A gripper plate is bolted to a robot's tool face and must return to the same place after each removal. Your part centres it. The datum is the plate's upper face, which lies against the robot.

- The robot has a central recess 31.5 mm H7, 6 mm deep.
- The plate is 5 mm thick, with a reamed hole 12 mm H7 through its middle.
- The part stays with the plate when the gripper comes off, and nothing may stand out below the plate.
- Four screws carry the load; this part only locates. A separate pin sets the angle.
- Indoor use, 2,000 a year.

One small piece has to join two fits on the same axis, so I turn both in one chucking, from 6061-T6.

The upper disc is 31.46 mm across and enters the recess with 0.04 mm of play. It is 5 mm high, which leaves 1 mm free at the bottom, so the plate always seats on its face and not on the boss. A 0.5 mm chamfer helps it in.

The stub is 12.04 mm across and is pressed into the 12 mm hole; that holds the boss to the plate without a screw. It has a long, slim lead-in so it starts straight. At 4.5 mm it ends half a millimetre inside the plate's lower face. The disc's shoulder lands on the plate and sets the height.

The model, in build123d:

```python
"""Centring boss."""

from functools import cache
from build123d import *

LEAD = 0.5
FIT = 0.02
ISO_RECESS = 31.5
PLATE_T = 5
BOSS_H, BOSS_STUB = 5, 12  # centres the plate in the flange's recess


def profile(outside, inside=()):
    """Half section of a round piece from (r, z) corners, both lists rising in z; a third number rounds that corner."""
    corners = [*outside, *(inside[::-1] or [(0, outside[-1][1]), (0, outside[0][1])])]
    face = Face(Wire.make_polygon([(c[0], 0, c[1]) for c in corners]))
    for r, z, radius in (c for c in corners if len(c) > 2):
        face = face.fillet_2d(radius, [face.vertices().sort_by_distance((r, 0, z))[0]])
    return face


def boss_profile():
    stub, pilot, foot = BOSS_STUB / 2 + FIT, ISO_RECESS / 2 - FIT, 0.5 - PLATE_T
    return [(stub - 0.3, foot), (stub, foot + 0.8), (stub, 0), (pilot, 0), (pilot, BOSS_H - LEAD), (pilot - LEAD, BOSS_H)]


@cache
def make_centring_boss():
    with BuildPart() as boss:
        revolve(profile(boss_profile()), Axis.Z)
    return boss.part


result = make_centring_boss()
```
